Design the catch that keeps a sliding cable clamp down in a jack's cover. Take as datum the middle of the lower edge of the catch's foot, on the cover wall it stands against. The foot goes up into a slot 8.5 wide and 0.3 deep and must stay there unaided. The clamp's ratchet runs vertically, its roots 2.55 behind that wall and its teeth 0.25 high at 0.6 pitch, their upper faces sloping 42° down to the tips; it should click down under a thumb and resist about 45 N upward. Two fixed ledges, 2.25 to 3.3 to each side, 0.95 to 2.05 behind the wall and 3.2 above the datum, can take that thrust, and nothing may rise more than 4.75 above it. Dry indoor use; 1,000,000 a year.

There are only 2.3 mm between the wall and the tips of the ratchet teeth, so the spring must be thin strip folded back on itself. I use 0.25 mm stainless 420, blanked and formed soft in a progressive die, then hardened to 50 HRC, because so short a spring is highly stressed.

From the foot a neck 3.9 mm wide rises and curls over at a 0.75 mm inner radius, three times the thickness. It comes down as a leaf whose middle is lanced free and bent toward the ratchet as the tooth.

An upward pull would unroll the curl if it carried the load. The leaf is therefore wider than the neck, 6.4 mm, and its shoulders seat under the two ledges. The 45 N passes up the leaf as a strut; the curl supplies the click and keeps the tooth in the ratchet, whose raked faces push it out.

The foot's wings are 8.4 mm wide, with a 0.15 mm barb on each edge that bites the 8.5 mm slot.

The part in FreeCAD (millimetres):

```python
"""Pawl spring. Origin: the middle of its foot's lower edge, on the face that lies against the cover's wall."""

import math

import FreeCAD as App
import Part
from FreeCAD import Vector

WIDTH = 14.5
HEIGHT = 19.5
TOP = HEIGHT / 2
LEAD_IN = 0.2
PAWL_T = 0.25
PAWL_R = 0.75
PAWL_NECK_X = 1.95
PAWL_LEAF_X = 3.2
PAWL_LEAF_L = 2.6
LANCE_L = 1.3
LANCE_GAP = 0.3
PAWL_WING_X = 4.2
PAWL_WING_H = 1.5
PAWL_FOOT = 5
LEDGE_Z = (8.2, 9.5)
PAWL_RUNS = [(TOP - PAWL_T - PAWL_R - PAWL_FOOT, -179), (1.6, 35), (1.05, 0)]  # drawn free: its tooth presses into the clamp's ratchet
SPUR_H, SPUR_L = 0.15, (0.2, 0.6)  # barbs that hold the foot in its slot


def polar(length, angle):
    a = math.radians(angle)
    return Vector(0, length * math.cos(a), length * math.sin(a))


def strip(start, heading, runs, thickness, radius):
    """Section of a formed strip, from its straights and bends."""
    at = start
    stations = [(at, heading)]
    for length, bend in runs:
        at = at + polar(length, heading)
        stations.append((at, heading))
        if bend:
            chord = 2 * (radius + thickness / 2) * math.sin(math.radians(abs(bend) / 4))
            for _ in range(2):  # the middle of the bend, then its end
                at = at + polar(chord, heading + bend / 4)
                heading += bend / 2
                stations.append((at, heading))

    left = [p + polar(thickness / 2, h + 90) for p, h in stations]
    right = [p + polar(thickness / 2, h - 90) for p, h in stations]
    edges = []
    for corner, side in ((right[0], left), (left[-1], right[::-1])):
        edges.append(Part.LineSegment(corner, side[0]).toShape())
        edges.append(Part.LineSegment(side[0], side[1]).toShape())
        for i in range(2, len(side), 3):
            edges.append(Part.Arc(side[i - 1], side[i], side[i + 1]).toShape())
            edges.append(Part.LineSegment(side[i + 1], side[i + 2]).toShape())
    return Part.Face(Part.Wire(edges))


def spur(x, z):
    """Barb on a stamping's edge at x, from z on; it is pressed in toward +z."""
    return [Vector(x, 0, z), Vector(x + SPUR_H, 0, z + SPUR_L[0]), Vector(x, 0, z + sum(SPUR_L))]


shoulder = LEDGE_Z[0] - PAWL_FOOT

wings = Part.makeBox(2 * PAWL_WING_X, PAWL_T, PAWL_WING_H, Vector(-PAWL_WING_X, 0, 0))
points = spur(PAWL_WING_X, LEAD_IN)
barb = Part.Face(Part.makePolygon(points + points[:1])).extrude(Vector(0, PAWL_T, 0))

# the neck springs from the wings up; the lanced leaf seats under the ledges and works as a strut
neck = strip(
    Vector(-PAWL_NECK_X, PAWL_T / 2, 0), 90, PAWL_RUNS, PAWL_T, PAWL_R
).extrude(Vector(2 * PAWL_NECK_X, 0, 0))

leaf = strip(
    Vector(-PAWL_LEAF_X, PAWL_T / 2, 0), 90, [PAWL_RUNS[0], (PAWL_LEAF_L, 0)], PAWL_T, PAWL_R
).extrude(Vector(2 * PAWL_LEAF_X, 0, 0))
leaf = leaf.common(
    Part.makeBox(2 * PAWL_LEAF_X, WIDTH, shoulder, Vector(-PAWL_LEAF_X, PAWL_R, 0))
)
lance_x = PAWL_NECK_X + LANCE_GAP
leaf = leaf.cut(
    Part.makeBox(
        2 * lance_x,
        WIDTH,
        PAWL_RUNS[0][0] - PAWL_LEAF_L + LANCE_L,
        Vector(-lance_x, PAWL_R, 0),
    )
)

mirrored_barb = barb.mirror(Vector(0, 0, 0), Vector(1, 0, 0))
result = wings.multiFuse([barb, mirrored_barb, neck, leaf]).removeSplitter()
Part.show(result)
```
